- Closes the vehicle-side end of a wheel motor, turns with the wheel, and carries a bearing hub and the brake disc.
- Datum: the end face of the motor's steel drum, z toward the wheel.
- Drum: 272 outside, bore 250. Twelve M5 screws come through it on a 261 circle and reach 8 past the datum. A 4 mm dowel on the same circle sets the angle.
- Steel bearing hub: sleeve 89.96, ending at the datum. Its flange, 130 across, seats at z -18 on face sealant, with ten M8 screws on a 110 circle from the brake side.
- Inside, the coils stand still from z 5, at radii 96 to 115. Leads nearer the middle reach z 4.
- Loads: 1.1 kN m of braking torque, and about 13 kN across the bearing in corners.
- Splash outside, dry inside. 240 a year.

All its faces are round and must run true to each other, so it is turned from a slice of 6061-T6 bar.

A boss of 130 puts metal round the bearing hub. It is 21 deep, enough for M8 threads 14 deep with 3 mm left closed at the bottom, so no screw hole leaks into the motor. The hub's sleeve lies inside this boss, and the bearing's load enters close to the cover's own plane.

From there an 11 mm web runs out to an 8 mm flange, tapped M5 for the drum's screws.

A spigot of 249.95, 6 long, centres the cover in the drum. Its groove leaves 1.5 for a 2 mm O-ring, a squeeze of 25 %.

The inner face is recessed to z 3. That leaves 2 mm to the coils but only 1 to the leads, which must be tied back.

CAD program (FreeCAD, mm):

```python
"""Inner cover. The drum's end face, the brief's datum, lies at z = -51 here; z points toward the wheel, as in the brief."""

import math
import FreeCAD as App
import Part
from FreeCAD import Vector

MOTOR_D, RING_BORE, RING, MOTOR_PCD, MOTOR_SCREWS, COVER_FLANGE = 272, 250, (-51, 33), 261, 12, 8
LIP, LIP_BORE, RECESS = 6, 236, 3  # the spigot's length and bore, and how deep the inner face lies in it
PIN_ANGLE = 180 / MOTOR_SCREWS
COVER_PIN_HOLE = (4.1, 6)
O_RING = 247
O_RING_GROOVE = 2.65
INNER_GROOVE = (O_RING, RING[0] + LIP / 2 - O_RING_GROOVE / 2, RING[0] + LIP / 2 + O_RING_GROOVE / 2)
DISC_PCD = 110
DISC_SCREWS = 10
DISC_FLANGE_D = 130
DISC_FLANGE_Z = -69
SLEEVE_D = 90
INNER_COVER = (DISC_FLANGE_Z, [(DISC_FLANGE_D, RING[0] - COVER_FLANGE), (MOTOR_D, RING[0]), (RING_BORE - 0.05, RING[0] + LIP)])
INNER_BORE = (DISC_FLANGE_Z, [(SLEEVE_D, RING[0] + LIP - RECESS), (LIP_BORE, RING[0] + LIP)])
Z = Vector(0, 0, 1)
PITCH = {3: 0.5, 4: 0.7, 5: 0.8, 6: 1, 8: 1.25, 10: 1.5, 12: 1.75}


def polar(r, angles):
    return [(r * math.cos(math.radians(a)), r * math.sin(math.radians(a))) for a in angles]


def bolt_circle(d, count, start=0):
    return polar(d / 2, [start + 360 * k / count for k in range(count)])


def level(points, z):
    return [Vector(x, y, z) for x, y in points]


def holes(points, way, d, depth):
    """Cylinders that start at the points and run along way."""
    return [Part.makeCylinder(d / 2, depth, p, way) for p in points]


def tapped(points, way, d, depth):
    """Blind threads, drilled three pitches deeper."""
    pitch = PITCH[d]
    drill = round(d - pitch + 1e-6, 1)
    return holes(points, way, d, depth) + holes(points, way, drill, depth + 3 * pitch)


def shoulders(steps, inside=False, edge=0.5):
    """The (radius, z) line of a turned outline or bore, with every standing edge chamfered."""
    z, line = steps[0], []
    radii = [d / 2 for d, _ in steps[1]]
    way = 1 if inside else -1
    for k, (d, end) in enumerate(steps[1]):
        r = d / 2
        drops = [edge if j in (-1, len(radii)) else min(edge, way * (radii[j] - r)) for j in (k - 1, k + 1)]
        line += [(r + way * drops[0], z), (r, z + drops[0])] if drops[0] > 0.05 else [(r, z)]
        line += [(r, end - drops[1]), (r + way * drops[1], end)] if drops[1] > 0.05 else [(r, end)]
        z = end
    return line


def lathe(points):
    """Revolves a (radius, z) outline about Z."""
    corners = [Vector(r, 0, z) for r, z in points]
    face = Part.Face(Part.makePolygon(corners + corners[:1]))
    return face.revolve(Vector(0, 0, 0), Z, 360)


def turn(steps, inside=False, edge=0.5):
    """Revolves a stepped outline or bore."""
    line = shoulders(steps, inside, edge)
    return lathe([(0, line[0][1]), *line, (0, line[-1][1])])


def ring(outer, inner, z0, z1):
    return lathe([(inner / 2, z0), (outer / 2, z0), (outer / 2, z1), (inner / 2, z1)])


MOTOR_BOLTS = bolt_circle(MOTOR_PCD, MOTOR_SCREWS)
DISC_BOLTS = bolt_circle(DISC_PCD, DISC_SCREWS)
COVER_PINS = polar(MOTOR_PCD / 2, [PIN_ANGLE])
DISC_THREAD = 14

cover = turn(INNER_COVER)
cover = cover.cut(turn(INNER_BORE, inside=True))
cover = cover.cut(ring(RING_BORE, *INNER_GROOVE))
cover = cover.cut(holes(level(MOTOR_BOLTS, RING[0]), Z * -1, 5, COVER_FLANGE))
cover = cover.cut(holes(level(COVER_PINS, RING[0]), Z * -1, *COVER_PIN_HOLE))
cover = cover.cut(tapped(level(DISC_BOLTS, DISC_FLANGE_Z), Z, 8, DISC_THREAD))

result = cover.removeSplitter()
Part.show(result)
```
